Two ball valves in a reagent dispenser use the same seat for a 5 mm glass ball, so 40,000 are needed a year. Measured from the seat's back, the ball's closed centre must be 4.54 mm away, and the face beside the ball at 3.5 mm. The seat is pressed into a PFA body with a Ø7.92 bore. In the outlet valve its back is clamped on a flat PFA floor and must seal there; the body's lip closes in to Ø7.4 round it, 0.8 to 1 mm from the back. Pressure of 19 bar pushes the inlet ball onto its seat with about 19 N. Reagents are concentrated acids, alkalis and solvents, but never hydrofluoric acid; the autoclave reaches 121 °C.

A ball seals on a hard, round, smooth line. Borosilicate glass offers that, resists the acids and solvents, and can be pressed close to shape, annealed and ground. Hydrofluoric acid would dissolve it, so that acid must stay excluded. Strong alkali etches it slowly, which a soak test must judge.

The cone has a 90° included angle and runs from the Ø3 bore to a Ø5 mouth. The ball touches it on a 3.54 mm circle, between the two edges, and its centre then stands 1.04 mm in front of the face, as asked.

The outside is Ø8, a 0.08 mm press fit. The back is stepped down to Ø7.2 for 0.9 mm, then widens to full diameter at 1.4 mm. The body's lip closes over that slope and holds the seat, while the back still reaches the floor. A small chamfer at the front leads it into the bore. Outside, cone and back are ground, since these fit or seal.

CAD program (CadQuery, mm):

```python
"""Valve seat."""

import cadquery as cq

SEAT_D = 8
SEAT_H = 3.5
SEAT_BORE = 3
SEAT_MOUTH = 5
SEAT_BACK = 7.2


def turned(*corners):
    """A solid round z from (radius, z) corners."""
    return cq.Workplane("XZ").polyline(corners).close().revolve(360, (0, 0, 0), (0, 1, 0))


def seat_outside():
    """Stepped at the back, where the discharge valve is staked over it, with a lead-in at each end."""
    r = SEAT_D / 2
    return [(SEAT_BACK / 2, 0), (SEAT_BACK / 2, 0.9), (r, 1.4), (r, SEAT_H - 0.5), (r - 0.3, SEAT_H)]


bore = SEAT_BORE / 2
seat = turned((bore, 0), *seat_outside(), (SEAT_MOUTH / 2, SEAT_H), (bore, SEAT_H - (SEAT_MOUTH - SEAT_BORE) / 2))

result = seat
```
